- This piece closes the back of a kiosk's payment door and carries its seal.
- Datum: the door's lower edge, at the rib on its hinge side; x toward the lock, z up.
- Door shell to be welded to: a straight rib at x = 0, and a 1.5 mm skirt with its outside at x = 209, z = 0 and z = 1777. The two corners on the lock side have an 80 mm outside radius.
- Cabinet opening behind: x 16 to 192, z 72 to 1697.
- Payment units, up to x = 161, and a lock bar at x 182 to 185 pass through to the rear.
- Seal: adhesive foot 10 mm wide, starting 2 mm outside the frame's opening; it pushes back with 20 N a metre.
- A 10 mm magnet sits at x = 154, z = 1689, facing a switch on the cabinet.
- Indoors. 300 a year.

A flat ring does all of this, so it is laser cut from 2 mm DC01 sheet, welded to the rib and skirt, and coated with the door. It needs no bends: the shell gives the depth and stiffness.

The outline follows the shell, with two square corners at the rib and two of 80 mm radius. The opening is 174 × 1625 mm with 15 mm corners. That leaves 16 mm of land on the hinge side and 19 mm on the lock side, against the 12 mm that the seal takes up. The lock bar passes with 5 mm to spare.

The magnet's place lies inside the opening, 8 mm below its top edge. A tab 20 mm wide reaches down 16 mm there, so the magnet needs no bracket of its own.

The part in CadQuery (millimetres):

```python
"""Pay frame. The door's back, from the rib on; it carries the gasket.

Here x runs from the kiosk's middle and z from the ground: the brief's datum is at x = 286, z = 93. The gasket goes on the face at y = 2.
"""

import cadquery as cq

SHEET = 2
OPENING_Z = (165, 1790)
PAY_OPENING = (302, 476)
OPENING_R = 15
DOOR_SWITCHES, MAGNET_DROP = [(140, OPENING_Z[1] + 6), (440, OPENING_Z[1] + 6)], 14
PAY_X = (260, 495)
PAY_Z = (93, 1870)
PAY_R = 80
PAY_RIB_X = 286


def plate(x0, x1, z0, z1):
    """A rectangle of sheet, from y = 0 to y = SHEET."""
    return cq.Workplane("XY", origin=(x0, 0, z0)).box(x1 - x0, SHEET, z1 - z0, centered=False)


def pay_opening():
    return plate(*PAY_OPENING, *OPENING_Z).edges("|Y").fillet(OPENING_R)


def magnet_tab(k):
    x, z = DOOR_SWITCHES[k]
    return plate(x - 10, x + 10, z - MAGNET_DROP - 8, z + 10).edges("|Y").fillet(5)


result = (
    plate(PAY_RIB_X, PAY_X[1], *PAY_Z)
    .edges("|Y and >X")
    .fillet(PAY_R)
    .cut(pay_opening())
    .union(magnet_tab(1))
)
```
